A clutch disc has a sprung hub between two side plates. Six of these pins hold the plates together, set their distance and limit the hub's twist. Heights are from the lower plate's inner face.

- Both plates are 2.5 mm thick; the upper one's inner face is at 11.4 mm.
- A 1.2 mm sheet lies on the lower plate and must be clamped there. It brings in the torque.
- Holes in all three: 6.1 mm, on radius 56.
- The hub's flange, from 3.4 to 9.4 mm, has a notch round each pin, 10 mm wide with round ends centred 4.99° either side. The hub must stop after 5.5°.
- Torque: 400 N m through six pins, half of it going on to the upper plate; 135 N on each pin at the stop.
- Free height outside each plate: 3.5 mm.
- The joint is never opened.
- 18,000 a year.

The notch sets the body. Its ends allow 4.99°, and the hub has to turn 5.5°, so the pin needs 0.5 mm of play at radius 56. In a 10 mm notch that means a 9 mm body.

The body is 10.2 mm long. It stands on the 1.2 mm sheet, clamps it to the lower plate and holds the upper plate at 11.4 mm. Its shoulders do this without separate spacers.

A 6 mm tail at each end passes through the plates and is riveted over to a head 9 mm across and 1.8 high, well inside the 3.5 mm available. Of the 1.19 kN on each pin, half crosses to the upper plate. This bends the tail with about 595 x 5.1 = 3,000 N mm, or 143 MPa.

Soft cold-heading steel, C10C, carries that and can still be riveted. At 18,000 a year, heading is quick and wastes almost nothing.

CAD program (OpenSCAD, mm):

```openscad
// Stop pin. As riveted at both ends; its body stands on the carrier (the 1.2 mm sheet) and spaces the plates.
//
// z = 0 is the carrier's upper face, 1.2 mm above the lower plate's inner face.

$fn = 96;

EDGE = 0.5;
CARRIER_T = 1.2;
FLANGE_T = 6;
WASHER_T = 2;
CONE_H = 1.4;
SIDE_T = 2.5;
PIN_D = 9;
PIN_TAIL = 6;
PIN_HEAD = 9;
PIN_HEAD_H = 1.8;
DAMPER_GAP = CONE_H + 2 * WASHER_T + FLANGE_T;
PIN_L = DAMPER_GAP - CARRIER_T;

low = -CARRIER_T - SIDE_T;
high = PIN_L + SIDE_T;

// Quarter circle about c, counterclockwise from angle start
function quarter(c, r, start) =
    [for (i = [0 : $fn / 4]) let (a = start + i * 360 / $fn) c + r * [cos(a), sin(a)]];

module pin() {
    rotate_extrude()
        polygon(concat(
            [[0, low - PIN_HEAD_H]],
            quarter([PIN_HEAD / 2 - EDGE, low - PIN_HEAD_H + EDGE], EDGE, -90),
            [
                [PIN_HEAD / 2, low], [PIN_TAIL / 2, low], [PIN_TAIL / 2, 0],
                [PIN_D / 2, 0], [PIN_D / 2, PIN_L], [PIN_TAIL / 2, PIN_L],
                [PIN_TAIL / 2, high], [PIN_HEAD / 2, high]
            ],
            quarter([PIN_HEAD / 2 - EDGE, high + PIN_HEAD_H - EDGE], EDGE, 0),
            [[0, high + PIN_HEAD_H]]
        ));
}

pin();
```
